- Takes two oil lines from the foot of a turning shaft and hands them to two hoses. The grapple's frame takes it along, and it in turn drives the shaft.
- Datum: the joint face with the shaft, on its axis.
- Shaft foot: oil ways of 16 at 17 to each side; four M10 threads at ±25 across by ±21 along the oil ways' line, 23 deep; two dowels of 12 at ±29 across, standing out 20.
- Frame plate: from 35 to 60 below the datum, with a slot 86 across by 270 along. No prying load may pass through.
- Below: a cylinder of 155 lies across, its axis coming as near as 176.
- Hose ends: M27 x 2, pointing down; with their bend they hang 88 below their port.
- Pressure 350 bar. Dust and mud.
- Yearly number: 150.

The block must reach into the frame's slot yet pass no load, so it is 84 x 260 in a slot of 86 x 270. At 50 high it reaches 15 into the plate, enough to be turned by it.

The hose ends decide the length. They hang 88 down, but only 48 is free above the cylinder at its highest. I set the ports 95 from the middle, so the bends hang beside the barrel, whose radius is 77.5.

Each line is three plain drillings of 16: down from the shaft, along the block, and up from the port. The long ones start at the end faces and are closed by M18 x 1.5 plugs, sunk 5. The top ways have recesses for O-rings.

It is milled from C45 bar and zinc-plated. Four M10 screws pass right through from below; the dowels take the turning.

CAD program (FreeCAD, mm):

```python
"""Swivel block. The origin is in the middle of the underside, z up, so the joint face with the shaft is at z = 50; x runs across, y along."""

import FreeCAD as App
import Part
from FreeCAD import Vector
from math import radians, tan

PLAY = 0.1  # pins in their bores
DRILL_POINT = 140
CLEAR = {8: 9, 10: 11, 12: 13.5, 16: 17.5, 20: 22}
PORT_L, PORT_S = (27, 2), (18, 1.5)  # ISO 9974 ports for the hose ends and for the plugs: thread, pitch
STUD = {PORT_L: 16, PORT_S: 12}
OIL_WAY = 16
PLUG_RECESS = (24, 5)
SEAL_RECESS = (24, 2.4)
SWIVEL_WAY_Y = 17
FOOT_SCREWS = [(s * 25, u * 21) for s in (-1, 1) for u in (-1, 1)]
FOOT_DOWELS = [(-29, 0), (29, 0)]  # these turn the shaft against the drag of its seals
FOOT_W = 84
FOOT_L = 260
FOOT_H = 50
FOOT_PORT_Y = 95
DOWEL_D = 12


def drilled(at, along, d, depth):
    """A blind hole with a drill point, whose mouth is at a point, drilled along a direction."""
    tip = d / 2 / tan(radians(DRILL_POINT / 2))
    bore = Part.makeCylinder(d / 2, depth, at + along * depth, -along)
    point = Part.makeCone(0, d / 2, tip, at + along * (depth + tip), -along)
    return bore.fuse(point)


def drilling(at, along, *steps):
    """A stepped hole from a point along a direction. Steps: ("drill", "flat" or "ream", d, depth), ("tap", d, depth, pitch)."""
    return {"at": Vector(*at), "along": Vector(*along), "steps": steps}


def tapped(at, along, d, depth, pitch, *more):
    return drilling(at, along, ("drill", round(d - pitch + 0.001, 1), depth + 3 * pitch), ("tap", d, depth, pitch), *more)


def port(at, along, size, *more):
    return tapped(at, along, size[0], STUD[size] + 2 * size[1], size[1], *more)


def holes(drillings):
    """The solids that these drillings take away."""
    found = []
    for hole in drillings:
        at, along = hole["at"], hole["along"]
        for kind, d, depth, *_ in hole["steps"]:
            if kind == "drill":
                found.append(drilled(at, along, d, depth))
            else:
                found.append(Part.makeCylinder(d / 2, depth, at + along * depth, -along))
    return found


DOWN, UP = (0, 0, -1), (0, 0, 1)
FOOT_WAY_Z = FOOT_H - 20
FOOT_HOLES = [drilling((*at, FOOT_H), DOWN, ("drill", CLEAR[10], FOOT_H)) for at in FOOT_SCREWS] + [
    drilling((*at, FOOT_H), DOWN, ("drill", DOWEL_D - PLAY, FOOT_H), ("ream", DOWEL_D + PLAY, FOOT_H)) for at in FOOT_DOWELS] + [hole for s in (-1, 1) for hole in (
    drilling((0, s * SWIVEL_WAY_Y, FOOT_H), DOWN, ("drill", OIL_WAY, FOOT_H - FOOT_WAY_Z), ("flat", *SEAL_RECESS)),
    port((0, s * FOOT_PORT_Y, 0), UP, PORT_L, ("drill", OIL_WAY, FOOT_WAY_Z)),
    drilling((0, s * FOOT_L / 2, FOOT_WAY_Z), (0, -s, 0), ("drill", OIL_WAY, FOOT_L / 2 - SWIVEL_WAY_Y + 4), ("drill", PORT_S[0] - PORT_S[1], 22), ("flat", *PLUG_RECESS), ("tap", PORT_S[0], 19, PORT_S[1])))]

block = Part.makeBox(FOOT_W, FOOT_L, FOOT_H, Vector(-FOOT_W / 2, -FOOT_L / 2, 0))
block = block.cut(holes(FOOT_HOLES)).removeSplitter()

result = block
Part.show(result)
```
